This part carries the coils of a two-phase stepper motor and leads their flux to the rotor. It also forms the middle of the motor's body.

- Rotor: 22.86 mm across, 16.7 mm long, 50 teeth at 7.2°. Radial air gap 0.05 to 0.10 mm.
- Eight coils, 45° apart, each 33 turns of 0.55 mm wire, no more than half filling its room. Slot liners take up to 0.85 mm from each wall. The winding needle is 0.9 mm wide and enters from the bore.
- Neighbouring coils must act a quarter tooth pitch apart.
- A cap at each end centres on the corners at Ø50 h6, with lugs reaching 2.3 mm along them.
- Four M3 tie screws pass through on a 31 mm square.
- Envelope: 42.3 mm square, 18 mm long.
- Holding torque 0.22 N·m, reacted through the clamped ends.
- 500,000 a year.

Changing flux calls for thin insulated sheets, so I stamp 0.35 mm electrical steel and interlock 48 of them in the die, 16.8 mm long. Every other sheet is turned half round, so that uneven strip thickness cancels; an index notch shows it.

Poles 45° apart are 6.25 rotor pitches apart, which gives the quarter-pitch shift. Six teeth fill each shoe between the mouths. The grooves are 0.87 mm wide, leaving teeth of about 0.57 mm, 1.6 sheets, which the punch can still cut.

The mouths are 1.3 mm for the 0.9 mm needle. Necks are 3.8 mm wide, and the yoke is 2.0 mm at the flats because it carries half a neck's flux. That leaves room for the lined coils.

The bore is finished to 23 mm for a 0.07 mm gap. It is ground true to the Ø50 corners, since the caps hold the rotor from there.

CAD program (CadQuery, mm):

```python
"""Stator."""

import math

import cadquery as cq

FRAME = 42.2
HOLE_SQUARE = 31
REGISTER_D = 50
TIE_HOLE_D = 3.4
SHEET, STATOR_SHEETS = 0.35, 48
STACK = SHEET * STATOR_SHEETS
STACK_CORNER_R, SEAM_DEPTH = 4, 0.1
MARK_W, MARK_DEPTH, MARK_R, MARK_Y = 1.2, 0.4, 0.2, 5.4
POLES, POLE_TEETH = 8, 6
BORE_D, SHOE_AF, YOKE_AF, NECK_W, MOUTH_W, SLOT_R = 23, 25, 38.2, 3.8, 1.3, 1.4
GROOVE_W, GROOVE_DEPTH = 0.87, 0.5
LINER_PLAY = 0.02
LINER_T = 0.83
LINED = LINER_PLAY + LINER_T
COIL_OUT = YOKE_AF / 2 - LINED
POLE_PITCH = 360 / POLES
ROTOR_TEETH = 50
TOOTH_PITCH = 360 / ROTOR_TEETH


def octagon(across_flats):
    corner = across_flats / 2 / math.cos(math.pi / POLES)
    angles = [math.radians((n + 0.5) * POLE_PITCH) for n in range(POLES)]
    return (
        cq.Workplane("XY")
        .polyline([(corner * math.cos(a), corner * math.sin(a)) for a in angles])
        .close()
        .extrude(STACK)
    )


def frame(height, corner_d, corner_r, inset=0):
    register = cq.Workplane("XY").circle(corner_d / 2 - inset).extrude(height)
    return (
        cq.Workplane("XY")
        .rect(FRAME - 2 * inset, FRAME - 2 * inset)
        .extrude(height)
        .intersect(register)
        .edges("|Z")
        .fillet(corner_r - inset)
    )


def tie_holes():
    return (
        cq.Workplane("XY")
        .rarray(HOLE_SQUARE, HOLE_SQUARE, 2, 2)
        .circle(TIE_HOLE_D / 2)
        .extrude(STACK)
    )


def slots(inset, corner_r):
    """The eight winding slots, drawn in from the steel by inset."""
    necks = (
        cq.Workplane("XY")
        .polarArray(YOKE_AF / 2, 0, 360, POLES)
        .rect(YOKE_AF / 2, NECK_W + 2 * inset)
        .extrude(STACK)
    )
    return (
        octagon(YOKE_AF - 2 * inset)
        .cut(octagon(SHOE_AF + 2 * inset))
        .cut(necks)
        .edges("|Z")
        .fillet(corner_r)
    )


def mouths(inset):
    """The winding needle's ways from the bore into the slots, widened by inset on each side."""
    return (
        cq.Workplane("XY")
        .polarArray((COIL_OUT + BORE_D / 4) / 2, POLE_PITCH / 2, 360, POLES)
        .rect(COIL_OUT - BORE_D / 4, MOUTH_W + 2 * inset)
        .extrude(STACK)
    )


stock = 0

bore = cq.Workplane("XY").circle(BORE_D / 2 - stock).extrude(STACK)

groove_angles = [
    pole * POLE_PITCH + (tooth - (POLE_TEETH - 2) / 2) * TOOTH_PITCH
    for pole in range(POLES)
    for tooth in range(POLE_TEETH - 1)
]
grooves = (
    cq.Workplane("XY")
    .pushPoints(
        [
            cq.Location((0, 0, 0), (0, 0, 1), angle) * cq.Location((BORE_D / 2, 0, 0))
            for angle in groove_angles
        ]
    )
    .slot2D(2 * GROOVE_DEPTH, GROOVE_W)
    .extrude(STACK)
)

seam = (
    cq.Workplane("XY")
    .circle(FRAME)
    .extrude(SHEET)
    .cut(frame(SHEET, REGISTER_D, STACK_CORNER_R, SEAM_DEPTH))
)
seams = (
    cq.Workplane("XY")
    .pushPoints([(0, 0, n * SHEET) for n in range(1, STATOR_SHEETS - 1, 2)])
    .eachpoint(lambda loc: seam.val().moved(loc))
)

# Every sheet has one index notch, and every other sheet is turned half round
mark = (
    cq.Workplane("XY")
    .rect(2 * MARK_DEPTH, MARK_W)
    .extrude(SHEET)
    .edges("|Z")
    .fillet(MARK_R)
)
marks = (
    cq.Workplane("XY")
    .pushPoints(
        [
            ((-1) ** n * FRAME / 2, -((-1) ** n) * MARK_Y, n * SHEET)
            for n in range(STATOR_SHEETS)
        ]
    )
    .eachpoint(lambda loc: mark.val().moved(loc))
)

stator = (
    frame(STACK, REGISTER_D + 2 * stock, STACK_CORNER_R)
    .cut(slots(0, SLOT_R))
    .cut(mouths(0))
    .cut(bore)
    .cut(grooves)
    .cut(tie_holes())
    .cut(seams)
    .cut(marks)
)

result = stator
```
